Along the inside of a ride's base frame, a 26 mm air hose and an 8 mm cable run together and need holding clear of the steel. Design the bracket. It stands out from the upright inner face of a steel tube 200 mm high. The hose passes 55 mm from that face, at the tube's mid-height, parallel to the tube; the cable runs 20 mm nearer the face. Both go through a bought rubber grommet that fits a 62 mm hole in 10 mm plate and has a 68 mm rim. Only the weight and twitching of the lines load it. Six a year, indoors.

The grommet settles the thickness and the hole, so the bracket is a 10 mm S355 plate with a 62 mm hole, profile cut and welded on edge to the tube.

It is 100 mm wide and 150 mm high. The hole's centre is 55 mm from the welded edge, which puts it 5 mm off the plate's middle. That leaves 24 mm of steel between hole and tube, so the grommet's rim stays 21 mm from the weld. On the free side there is 14 mm, enough for the rim to lie fully on the plate.

At 150 mm the plate stays within the tube's 200 mm height, and its weld sits on the flat of the face. The loads are too small to set any size. Corners are rounded to 5 mm for hands and hoses.

The part in OpenSCAD (millimetres):

```openscad
// Hose eye. The origin is the plate's middle; the edge at x = +50 is welded to the tube's face, and Y runs up the tube's height.

$fn = 96;

BASE_WIDTH = 150;
LIGHT = 10;
BASE_X = 1490;
INNER_X = BASE_X - BASE_WIDTH;
HOSE_EYE = [100, 150];
HOSE_EYE_HOLE = 62;
HOSE_X = 1285;
thickness = LIGHT;
radius = 5;
eps = 0.01;

module rounded_rectangle(size, r) {
    offset(r = r)
        square([size[0] - 2 * r, size[1] - 2 * r], center = true);
}

difference() {
    linear_extrude(height = thickness, center = true)
        rounded_rectangle(HOSE_EYE, radius);
    translate([HOSE_X - INNER_X + HOSE_EYE[0] / 2, 0, 0])
        cylinder(h = thickness + 2 * eps, d = HOSE_EYE_HOLE, center = true);
}
```
